- Carries the wheel of a small toy robot's drive, and takes torque from the last gear to a slip clutch beyond the wheel.
- Datum: the face of the gear case's floor on the wheel's side, z = 0; z points away from the wheel (mm).
- In order along z: clutch hub, bore 2.54 with a 0.12 chamfer toward the wheel, z −19.5 to −11.2; wheel hub, bore 3.15 at the case's end and 3.33 at the clutch's, z −11 to −2.5, runs loose; case bearing, bore 3.15, from z −2.3, with a lead-in that ends at z −1.8; gear, bore 3.14, z 13.8 to 16.8; cover, bore 4.15, z 17 to 20.1.
- Gear and clutch are acetal and must not creep along the axle or turn on it.
- The axle goes through the cover first, then takes the gear, then enters the case.
- Loads: 0.1 N m when the clutch slips; 50 N from a thumb across the wheel at z −7. About 100 rpm, greased.
- Two per robot: 60,000 a year.

Every diameter steps down toward the wheel, because that's the order of assembly. The head, 6 mm across, stays outside the cover. A 4 mm neck turns in the cover and ends in a shoulder at z 16.8, where the gear stops. The gear's seat is 3.2 mm, the journal 3 mm and the clutch's end 2.6 mm, so the gear slides over all that comes before its seat. The second shoulder is a 45° cone, and the clutch's chamfer would ride 0.09 mm past its place there, which leaves the wheel 0.11 mm instead of 0.2. So the press tool must stop on the axle's end with the clutch 0.5 mm beyond it; that keeps 0.2 mm free for the wheel, and the cone only backs the clutch up. Knurls on both seats carry the torque into the acetal.

The thumb bends the journal most: 50 N × 5.2 mm on 2.65 mm³ is about 100 MPa. The clutch's torque puts 29 MPa of shear in the thin end. Low-carbon steel bears both.

A headed pin with falling steps is what cold heading does well. At 60,000 a year it makes the part from wire with almost no waste, where turning would cut the whole length down from 6 mm bar. Nickel plating keeps off rust.

CAD program (CadQuery, mm):

```python
"""Axle. A stepped, headed pin. The knurls under the final gear and under the clutch are not drawn; their seats have the size over the crests. The gear stops against a shoulder, and a cone backs the clutch up."""

import cadquery as cq

END_PLAY = 0.2
WHEEL_HUB = -11
AXLE_D = 3
AXLE_TIP_D = 2.6
AXLE_SEAT_D = 3.2
AXLE_NECK_D = 4
AXLE_END = -19
AXLE_HEAD = (6, 1.4)
FINAL_W = 3
FIRST_LEVEL = 4.2
LEVEL_STEP = 3.2
CASE_TOP = 18.1
COVER_T = 2
LEVELS = [FIRST_LEVEL + k * LEVEL_STEP for k in (3, 2, 1, 0, 0)]  # the underside of the gear on each shaft


def axle_profile():
    r, tip, shoulder, under = AXLE_D / 2, AXLE_TIP_D / 2, WHEEL_HUB - END_PLAY, CASE_TOP + COVER_T + END_PLAY
    seat, neck, gear = AXLE_SEAT_D / 2, AXLE_NECK_D / 2, LEVELS[0] + FINAL_W
    head, top = AXLE_HEAD[0] / 2, under + AXLE_HEAD[1]
    return [(0, AXLE_END), (tip - 0.3, AXLE_END), (tip, AXLE_END + 0.5), (tip, shoulder), (r, shoulder + 0.2), (r, LEVELS[0] - 0.3), (seat, LEVELS[0]), (seat, gear), (neck, gear),
            (neck, under), (head, under), (head, top - 0.3), (head - 0.3, top), (0, top)]


axle = cq.Workplane("XZ").polyline(axle_profile()).close().revolve(360, (0, 0, 0), (0, 1, 0))

result = axle
```
